Each actuator has two switch holders clamped across a groove, and each needs a captive nut behind it, so 40,000 are wanted a year. The groove is 3.3 mm wide and runs round a barrel of 21.6 mm inside diameter. An inner tower of 6.9 mm radius stands behind it on the same axis. An M3 screw comes in radially and stops at radius 7.6 mm, pulling with about 830 N. Two pegs on the holder, with 4.6 mm between them, reach in to radius 9.5 mm and must keep the nut from turning. It has to slide freely round the barrel when the screw is slack.

The section is constant along the shaft's direction, so I extrude it in 6063-T6, saw it into 7 mm lengths, then drill and tap. A resin thread would wear each time the holder is reset.

The crown is curved to the barrel's 10.8 mm radius and 4.2 mm wide, so it fits between the pegs with 0.2 mm to spare on each side. At 7 mm long it overlaps each lip of the groove by 1.85 mm. The two contacts together are about 15.5 mm², or 53 MPa on the lips.

Below the crown the block widens into shoulders at radius 9.2 mm, which stay 0.3 mm clear of the pegs. Its underside lies at 7.1 mm, so it slides past the tower with 0.2 mm of room and can't tumble. The M3 thread goes right through, and the screw engages 3.2 mm of it. Tumbling takes off the saw burrs that would scratch the barrel.

The model, in FreeCAD:

```python
"""Fixing block."""

import math
import FreeCAD as App
import Part
from FreeCAD import Vector

M3 = 3
BARREL_BORE = 21.6
FOOT_L = 7
FIX_UNDER, FIX_SHOULDER, FIX_ARC, FIX_CROWN_W = 7.1, 9.2, 40, 4.2


def both_sides(corners):
    """A half outline and its mirror image about x = 0."""
    return [*corners, *[(-u, v) for u, v in reversed(corners)]]


def fixing_section():
    """The extruded section: a wedge with a crown that bears on the groove's lips from inside."""
    spread = math.tan(math.radians(FIX_ARC / 2))
    half = [(FIX_UNDER * spread, FIX_UNDER), (FIX_SHOULDER * spread, FIX_SHOULDER), (FIX_CROWN_W / 2, FIX_SHOULDER), (FIX_CROWN_W / 2, BARREL_BORE)]
    points = [Vector(u, v, -FOOT_L / 2) for u, v in both_sides(half)]
    return Part.Face(Part.makePolygon(points + points[:1]))


def make_fixing_block():
    block = fixing_section().extrude(Vector(0, 0, FOOT_L))

    # the wedge's four long edges, all outside the crown's width
    edges = [e for e in block.Edges
             if abs(e.CenterOfMass.z) < 0.01 and abs(e.CenterOfMass.x) > FIX_CROWN_W / 2 + 0.01]
    block = block.makeFillet(0.4, edges)

    # the crown's top follows the barrel's bore
    bore = Part.makeCylinder(BARREL_BORE / 2, FOOT_L + 2, Vector(0, 0, -FOOT_L / 2 - 1))
    block = block.common(bore)

    screw = Part.makeCylinder(M3 / 2, BARREL_BORE, Vector(0, 0, 0), Vector(0, 1, 0))
    return block.cut(screw).removeSplitter()


result = make_fixing_block()
Part.show(result)
```
